The hoses to a robot's gripper enter a flexible conduit at the end of a steel bar 25.4 mm square above the forearm, and this part holds the conduit's fitting there. The fitting has an M40 thread, a round flange of 58 mm in front and a lock nut 50 mm across flats behind, on the bar's side; its axis runs parallel to the bar, above it. As the wrist turns, the conduit can pull with 200 N along that axis; 300 are needed a year, for use in a dry hall.

A flat plate across the bar's end does the job, so I laser-cut it from 4.76 mm S235, which welds to the bar without trouble.

- The 40.5 mm hole lies 57 mm above the bar's underside. The nut's corners reach 29 mm from the axis, so they clear the top of the bar by 2.6 mm and the nut can turn. A hole 3 mm lower would jam it.
- The plate is 64 mm wide and reaches 33 mm above the axis, just more than the fitting's flange needs.
- It also reaches 6 mm below the bar, and 19 mm past it on each side, so a fillet weld can run along those three sides, away from the nut.
- The corners are rounded to 8 mm, because hoses and hands pass close by.

The pull bends the plate where it leaves the bar: 200 N on 31.6 mm gives 66 MPa, even if only the bar's 25.4 mm of width takes it.

The model, in FreeCAD:

```python
"""Gland plate."""

import FreeCAD as App
import Part
from FreeCAD import Vector

GLAND_PLATE, GLAND_Z, GLAND_D = (64, 90, 4.76), 57, 40  # the gland's height over the bar's underside

width, height, thickness = GLAND_PLATE

plate = Part.makeBox(width, height + 6, thickness, Vector(-width / 2, -6, 0))
corners = [e for e in plate.Edges if e.BoundBox.ZLength > thickness / 2]
plate = plate.makeFillet(8, corners)
hole = Part.makeCylinder((GLAND_D + 0.5) / 2, thickness + 2, Vector(0, GLAND_Z, -1))

result = plate.cut(hole)
Part.show(result)
```
